Design the top plate of the welded link from which a harvester head hangs. A turned socket, 95 mm in outside diameter, passes through it and is welded in. It takes the rotator's shaft.

The socket's axis is the datum. About 10 kN of head and tree pull down on the plate, and the rotator twists it with up to 1.1 kN·m.

The plate closes a box of 6 mm S355 skins. At the level of its upper face the skins' inner faces are 197.6 mm apart, from 56 mm ahead of the axis to about 75 mm behind it. Ahead of that a nose sheet narrows to 52 mm between its inner faces, 170 mm ahead of the axis, where it is bent with a 14 mm inner radius.

A hose bracket lies on top. It has holes for M10 bolts 78 mm behind the axis and 60 mm to each side. Hoses hang close behind the plate, so the bolts must go in from above, with nothing to hold below. Yearly need: 12.

Everything that hangs on the rotator passes through the weld round the socket, so this is the thickest sheet of the box: 12 mm S355, cut from plate.

The hole is 95.3 mm, which lets the socket slide in. On its 298 mm circumference the twist gives 1.1 kN·m / 47.5 mm / 298 mm = 78 N per millimetre of weld, and the pull another 34. About 51 mm of plate remains on each side of the hole to carry that out to the skins.

The outline follows the skins' inner faces and the nose, including a 14 mm radius at the tip's corners to match the bend. At the rear it ends 94 mm behind the axis, which leaves 11 mm of plate behind the bracket's holes.

Those two holes are tapped M10 in the plate itself, so no nut has to be held behind the hoses.

CAD program (build123d, mm):

```python
"""Link top. The origin lies 80 mm ahead of the socket's axis, on the plate's lower face; x runs to the rear and z up."""

import math
from build123d import *

SLIP = 0.3
ROTATOR_U = 80
LINK_R = 14
CROWN_Y = 109
CROWN_W = 865
TOP_W = 870
TOP_T = 12
BEAK_U = 24
TIP_U = -90
TIP_Y = 26
TIP_FOLD = TOP_W + TOP_T
EAVE = math.tan(math.radians(31))
SOCKET_D = 95
BRACKET_BOLTS = [(158, -60), (158, 60)]


def outline(*corners):
    """A face through corners (x, y), or (x, y, radius) where the corner is rounded."""
    ends, edges = [], []
    for before, here, after in zip(corners[-1:] + corners[:-1], corners, corners[1:] + corners[:1]):
        p = Vector(*here[:2])
        a, b = (Vector(*before[:2]) - p).normalized(), (Vector(*after[:2]) - p).normalized()
        half, r = math.radians(a.get_angle(b)) / 2, here[2] if len(here) > 2 else 0
        ends.append((p + a * r / math.tan(half), p + b * r / math.tan(half)))
        if r:
            edges.append(Edge.make_three_point_arc(ends[-1][0], p + (a + b).normalized() * (r / math.sin(half) - r), ends[-1][1]))
    edges += [Edge.make_line(a[1], b[0]) for a, b in zip(ends, ends[1:] + ends[:1]) if (a[1] - b[0]).length > 1e-6]
    return upward(edges)


def upward(edges):
    face = Face(Wire.combine(edges)[0])
    return face if face.normal_at().Z > 0 else -face


def holes(d, *spots):
    with Locations(*spots):
        Circle(d / 2, mode=Mode.SUBTRACT)


def other(p):
    """The same place on the other side of the head."""
    return (p[0], -p[1], *p[2:])


def eave(w):
    return CROWN_Y - (w - CROWN_W) * EAVE


half = [(TIP_U, TIP_Y, LINK_R), (BEAK_U, eave(TIP_FOLD)), (174, eave(TIP_FOLD), 10)]
with BuildPart() as top:
    with BuildSketch():
        add(outline(*half, *[other(c) for c in reversed(half)]))
        holes(SOCKET_D + SLIP, (ROTATOR_U, 0))
        holes(10, *BRACKET_BOLTS)
    extrude(amount=TOP_T)

result = top.part
```
